Finger and thumb turn this part to tune one string of a guitar. It goes on the end of a steel shaft that sticks out behind the guitar's head. Measured from the shaft's end, the last 12.5 mm are 3.4 mm in diameter, with a straight knurl whose crests rise to 3.6 mm. The head's back is 19.5 mm from the shaft's end, and its side face is only 6 mm from the shaft's axis, so anything wide must stay behind the head as it turns. The neighbouring shafts are 35 mm away on either side.

Up to 0.2 N m has to be passed on, in both directions, without slipping on the shaft. It should feel smooth, weigh little and stand up to sweat. Each guitar has six, which makes 30,000 a year.

At 30,000 a year a moulded part makes sense, and ABS is light, smooth and unharmed by sweat.

Grip decides the shape: a flattened pillow, 22 mm wide, 15 mm long and 7 mm thick. At 0.2 N m, finger and thumb push with about 9 N each at its edges. Neighbouring buttons keep 13 mm between them. The rounded faces fall away from the widest plane on both sides, so the mould opens there and the part releases without added draft.

The bore is 3.35 mm wide and 12 mm deep, formed by a sliding core. The knurl's crests are 0.25 mm larger and cut into the plastic, which stops it from slipping.

Near its mouth the pillow would be too thin to surround the bore. A round neck, 6 mm in diameter, therefore starts 2 mm in front of the pillow and runs 4 mm into it, and keeps 1.3 mm of wall. It also holds the wide part further from the head.

CAD program (CadQuery, mm):

```python
"""Button. A flattened pillow on a round neck; the mouth of its bore is at z = 0."""

import cadquery as cq

KNURL_D = 3.4
BUTTON_L, BUTTON_H, BUTTON_T, BUTTON_R, BUTTON_NECK_D, BUTTON_NECK_L, BUTTON_SEAT, BUTTON_BORE = 22, 15, 7, 6.5, 6, 2, 12, KNURL_D - 0.05

pillow = (
    cq.Workplane("XY", origin=(0, 0, -BUTTON_NECK_L))
    .circle(BUTTON_L / 2)
    .extrude(-BUTTON_H)
    .edges("%CIRCLE")
    .fillet(BUTTON_R)
)
flatten = cq.Matrix([[1, 0, 0, 0], [0, BUTTON_T / BUTTON_L, 0, 0], [0, 0, 1, 0]])
neck = cq.Workplane("XY").circle(BUTTON_NECK_D / 2).extrude(-BUTTON_SEAT / 2)
bore = cq.Workplane("XY").circle(BUTTON_BORE / 2).extrude(-BUTTON_SEAT)

button = cq.Workplane(obj=pillow.val().transformGeometry(flatten)).union(neck).cut(bore)

result = button
```
